A therapist swings the thumb of a hand exoskeleton through 25° to suit the exercise. The swing needs a pivot between a fixed bracket and the carrier beneath it.

Requirements:

- The bracket is 2 mm stainless sheet with a laser-cut hole 4.5 mm in diameter.
- The carrier lies 0.05 mm below the bracket, with a tapped M2 hole on the same axis. Its thread is 2 mm deep, and the wearer's hand is behind it.
- The pivot turns with the carrier, must keep the bracket from lifting off, and must never clamp it.
- Sideways load: up to 220 N.
- Movement is slow, by hand, a few times a session.
- 150 a year.

The pivot must be tight on the carrier yet loose on the bracket. A flanged bush does both: a screw through its 2.2 mm bore clamps it to the carrier, and the bracket turns round it.

Its length settles the fit. The barrel is 2.25 mm long, against 2 mm of bracket, so 0.25 mm of play remains in all however hard the screw is tightened. The flange is 6.2 mm wide and overlaps the 4.5 mm hole by 0.85 mm a side, which keeps the bracket on. It is 0.8 mm thick, so an M2 × 5 screw reaches 1.95 mm into the carrier and stops short of the hand.

The barrel is 4.2 mm in diameter, to go easily into a laser-cut hole. Its lower end tapers over 0.5 mm, which leaves 1.55 mm of full contact. At 220 N it bears 220 / (4.2 × 1.55) = 34 MPa, modest for phosphor bronze. It is turned from bar and nickel plated.

CAD program (build123d, mm):

```python
"""Pivot bush. Screwed down on the thumb's carrier; its flange keeps the bracket on.

Drawn upside down: z runs from the flange's underside along the barrel, toward the carrier."""

import math
from build123d import *

EDGE = 0.15
TAPER = 0.5
M2_CLEAR = 2.2
SLEEVE = 4.2
SHEET = 2.0
BUSH_L, BUSH_FLANGE = SHEET + 0.25, (6.2, 0.8)  # the thumb's pivot


def outline(*corners):
    """A polygon; a corner (x, y, r) is rounded."""
    runs = []
    for k, corner in enumerate(corners):
        here = Vector(*corner[:2])
        if len(corner) == 2:
            runs.append([here])
            continue
        back, on = ((Vector(*c[:2]) - here).normalized() for c in (corners[k - 1], corners[(k + 1) % len(corners)]))
        half, radius = math.acos(back.dot(on)) / 2, corner[2]
        reach = radius / math.tan(half)
        runs.append([here + back * reach, here + (back + on).normalized() * (radius / math.sin(half) - radius), here + on * reach])
    edges = []
    for run, after in zip(runs, runs[1:] + runs[:1]):
        if len(run) == 3:
            edges.append(Edge.make_three_point_arc(*run))
        if (after[0] - run[-1]).length > 1e-6:
            edges.append(Edge.make_line(run[-1], after[0]))
    face = Face(Wire(edges))
    return face if face.normal_at().Z > 0 else -face


def turned(*profile, mode=Mode.ADD):
    """A half section (r, z), revolved about z."""
    return revolve(Plane.XZ * outline(*profile), Axis.Z, mode=mode)


bore = M2_CLEAR
length = BUSH_L
flange = BUSH_FLANGE
lead = 0.0

r, (rim, thickness) = SLEEVE / 2, flange
back = [(rim / 2 - lead, -thickness), (rim / 2, lead - thickness)] if lead else [(rim / 2, -thickness)]
with BuildPart() as part:
    turned((bore / 2, -thickness), *back, (rim / 2, 0), (r, 0), (r, length - TAPER), (r - EDGE, length), (bore / 2, length))

result = part.part
```
